A rotor that jumps while being balanced must not leave its support rollers. Design the arch that closes over one journal and carries the hold-down bar.

- Datum: the hinge axis, behind the rotor. The rotor's axis lies 151 mm forward and 36 mm lower.
- Hinge: a 10 mm pin in a fork with a 12.2 mm gap and cheeks of 21 mm radius round the pin. The fork's floor is 22 mm below the axis and reaches 30 mm behind it.
- Latch: 302 mm forward at hinge height, a like fork with its floor 21 mm below the axis, and a 6 mm pin from the right.
- At midspan a bar of 32 x 12 mm slides upright. A cap of 84 x 30 mm, centred 88 mm above the hinge, closes its guide from the right; two M6 screws hold it at mid-height, 31 mm to either side of midspan.
- The bar's wider foot rises to 68 mm above the hinge.
- Opened by hand, the arch must stay open, clear of a rotor lowered by crane.
- Load: 500 N upward at midspan.
- Quantity: 240 a year, for dusty workshops.

One piece of S235 plate, flame-cut with stock and milled all round, spans both forks without a joint.

- **Crown:** its underside is 70 mm above the hinge, 2 mm over the bar's raised foot. It is 36 mm high and 24 mm thick.
- **Guide:** a groove 32.2 mm wide and 12.1 mm deep takes the bar and leaves 11.9 mm behind it. There the bending moment is 250 N x 151 mm = 37.8 N m, on 11.9 x 36²/6 = 2570 mm³: 15 N/mm², far below yield.
- **Ends:** they are thinned to 12 mm tongues to enter the forks. The rear one is bored 12 mm for a bronze bush; the front one has a 6.2 mm hole, countersunk where the pin enters. Its 21 mm end radius rests on the latch fork's floor.
- **Open position:** the outer edge runs straight for 25 mm above the hinge. Its corner meets the fork's floor at about 92°, when the weight is already behind the hinge.

Edges are broken by 0.5 mm, as hands grip them. The program leaves the guide's edges sharp, and the tongues' from 12 mm above the hinge up to their shoulders; these are broken with a file.

CAD program (build123d, mm):

```python
"""Safety arch. The origin lies midway between hinge and latch, at their height; x points right, y back and z up, so the hinge axis is at y = 151."""

import math
from build123d import *

RIGHT = (1, 0, 0)
LEFT = (-1, 0, 0)
BACK = (0, 1, 0)
UP = (0, 0, 1)
BOTH = (-1, 1)
CUT = Mode.SUBTRACT
LEAD_IN = 0.5
PLATE_EDGE = 0.5
FOOT_H = 110
BED_H = 300
BED_TOP = FOOT_H + BED_H
BASE_H = 147
BASE_TOP = BED_TOP + BASE_H
POST_H = 454
POST_TOP = BASE_TOP + POST_H
ARCH_T = 24
ARCH_PIN_Y = 151
ARCH_LEG = 42
ARCH_TONGUE = 12
FORK_PIN = 33
ARCH_Z = POST_TOP + FORK_PIN
ARCH_KNEE = 25
ARCH_UNDER = 70
ARCH_TOP = 106
ARCH_CROWN = 92
HINGE_BUSH_D = 12
PLUNGER_D = 6
TONGUE_D = ARCH_LEG + 24
TONGUE_RUN_OUT = 12
BAR_T = 12
BAR_W = 32
BAR_WAY = (BAR_T + 0.1, BAR_W + 0.2)
CAP_SCREW_Y = 31
CAP_Z = ARCH_Z + (ARCH_UNDER + ARCH_TOP) / 2
PITCH = {3: 0.5, 4: 0.7, 5: 0.8, 6: 1, 8: 1.25, 10: 1.5, 12: 1.75, 14: 2, 16: 2}
TAP_DRILL = {3: 2.5, 4: 3.3, 5: 4.2, 6: 5, 8: 6.8, 10: 8.5, 12: 10.2, 14: 12, 16: 14}


def mid(ends):
    return (ends[0] + ends[1]) / 2


def span(ends):
    return ends[1] - ends[0]


def at(point, z=UP, x=None):
    """A place whose z axis points along z."""
    return Location(Plane(origin=point, z_dir=z, x_dir=x or (BACK if abs(z[0]) > 0.5 else RIGHT)))


def outline(points, plane):
    """A sketch through the points; a third number is that corner's radius."""
    with BuildSketch(plane) as sketch:
        Polygon(*[p[:2] for p in points], align=None)
        for radius in sorted({p[2] for p in points if len(p) > 2}):
            fillet([v for v in sketch.vertices() if any(p[2:] == (radius,) and math.dist(p[:2], (v.X, v.Y)) < 1e-4 for p in points)], radius)
    return sketch.sketch


def mirrored(half):
    """A whole outline from its right half."""
    return [*half, *[(-p[0], *p[1:]) for p in reversed(half)]]


def about(size, centre=0):
    return centre - size / 2, centre + size / 2


def block(x, y, z, mode=Mode.ADD):
    with Locations((mid(x), mid(y), mid(z))):
        Box(abs(span(x)), abs(span(y)), abs(span(z)), mode=mode)


def rounds(d, points, way, length, mode=Mode.ADD):
    with Locations(*[at(p, way) for p in points]):
        Cylinder(d / 2, length, align=(Align.CENTER, Align.CENTER, Align.MIN), mode=mode)


def holes(d, points, way, depth):
    rounds(d, points, way, depth, CUT)


def tapped(m, points, way, depth):
    """Blind threads, drilled three pitches deeper."""
    holes(TAP_DRILL[m], points, way, depth + 3 * PITCH[m])
    holes(m, points, way, depth)


def countersink(d, point, way):
    with Locations(at(point, way)):
        Cone(d / 2, 1, d / 2 - 1, align=(Align.CENTER, Align.CENTER, Align.MIN), mode=CUT)


def arch_outline(plane):
    outer, inner = ARCH_PIN_Y + ARCH_LEG / 2, ARCH_PIN_Y - ARCH_LEG / 2
    bow = outline(mirrored([(ARCH_CROWN - 16, ARCH_UNDER, 8), (inner, ARCH_KNEE - 9, 8), (inner, 0), (outer, 0), (outer, ARCH_KNEE), (ARCH_CROWN, ARCH_TOP, 3)]), Plane.XY)
    with BuildSketch(plane) as sketch:
        add(bow)
        with Locations(*[(j * ARCH_PIN_Y, 0) for j in BOTH]):
            Circle(ARCH_LEG / 2)
    return sketch.sketch


with BuildPart() as bow:
    extrude(arch_outline(Plane.YZ), ARCH_T / 2, both=True)
    for i in BOTH:  # the ends are tongues that go into the forks
        holes(TONGUE_D, [(i * ARCH_TONGUE / 2, j * ARCH_PIN_Y, 0) for j in BOTH], (i, 0, 0), ARCH_T)
    chamfer([edge for edge in bow.edges().filter_by(Plane.YZ) if not edge.is_interior], PLATE_EDGE)
    extrude(arch_outline(Plane.YZ).split(Plane.XY.offset(TONGUE_RUN_OUT)), ARCH_TONGUE / 2, both=True)  # the tongues' chamfers stop short of their shoulders
    holes(HINGE_BUSH_D, [(-ARCH_T / 2, ARCH_PIN_Y, 0)], RIGHT, ARCH_T)
    holes(PLUNGER_D + 0.2, [(-ARCH_T / 2, -ARCH_PIN_Y, 0)], RIGHT, ARCH_T)
    countersink(PLUNGER_D + 0.2 + 2 * LEAD_IN, (ARCH_TONGUE / 2, -ARCH_PIN_Y, 0), LEFT)
    block((ARCH_T / 2 - BAR_WAY[0], ARCH_T / 2), about(BAR_WAY[1]), (ARCH_UNDER, ARCH_TOP), CUT)
    tapped(6, [(ARCH_T / 2, j * CAP_SCREW_Y, CAP_Z - ARCH_Z) for j in BOTH], LEFT, 14)

result = bow.part
```
